At the foot of a robot's steel column, this part spreads the column's load into the deck of the base frame and lets the column be taken off. The column is a 160 mm square tube with an 8 mm wall, centred on the datum axis. The deck is 12 mm plate with eight M12 threads, at 110 mm steps in a square round that axis, with none in the middle. An electrical plate hangs from 25 mm above the deck, so the part must stay below it. A hard stop of the arm bends the joint with 1,610 N m in any direction. Washing liquid must be able to run out of the column before it is coated. Yearly need: 300.

A plate of S235 under the tube is enough, laser cut and welded on. It is 270 mm square, which leaves 25 mm from the outer bolts to the edge. The bolts stand 30 mm outside the tube's faces, so an 18 mm screw head still leaves 21 mm for the weld.

Taken by one row of three bolts against the opposite row, 1,610 N m over 220 mm is 7.3 kN, or 2.4 kN a bolt. That force bends the plate at the tube's face with 7.3 kN × 30 mm = 220 N m. Across 270 × 20 mm the stress is about 12 MPa. Bending across the diagonal is worse: the corner bolt, 156 mm out, takes 1,610 N m × 156 mm / 72,600 mm² = 3.5 kN, where 72,600 mm² is the sum of the bolts' squared distances from the bending axis. It pulls 49 mm outside the tube's rounded corner, which makes 170 N m across a section of 169 × 20 mm, or about 15 MPa. Both are low for S235. The 20 mm is there for stiffness, and it stays 5 mm under the electrical plate.

The holes are 13.5 mm for M12. A 60 mm hole in the middle drains and vents the tube.

The model, in CadQuery:

```python
"""Column flange."""

import cadquery as cq

CLEARANCE = {3: 3.4, 4: 4.5, 5: 5.5, 6: 6.6, 8: 9, 10: 11, 12: 13.5}
COLUMN_FLANGE, COLUMN_FLANGE_THICKNESS, COLUMN_VENT = 270, 20, 60
COLUMN_BOLTS = [(x, y) for x in (-110, 0, 110) for y in (-110, 0, 110) if x or y]


def make_column_flange():
    return (
        cq.Workplane("XY")
        .rect(COLUMN_FLANGE, COLUMN_FLANGE)
        .extrude(COLUMN_FLANGE_THICKNESS)
        .edges("|Z")
        .fillet(20)
        .faces(">Z")
        .workplane(origin=(0, 0, COLUMN_FLANGE_THICKNESS))
        .hole(COLUMN_VENT)
        .pushPoints(COLUMN_BOLTS)
        .hole(CLEARANCE[12])
    )


result = make_column_flange()
```
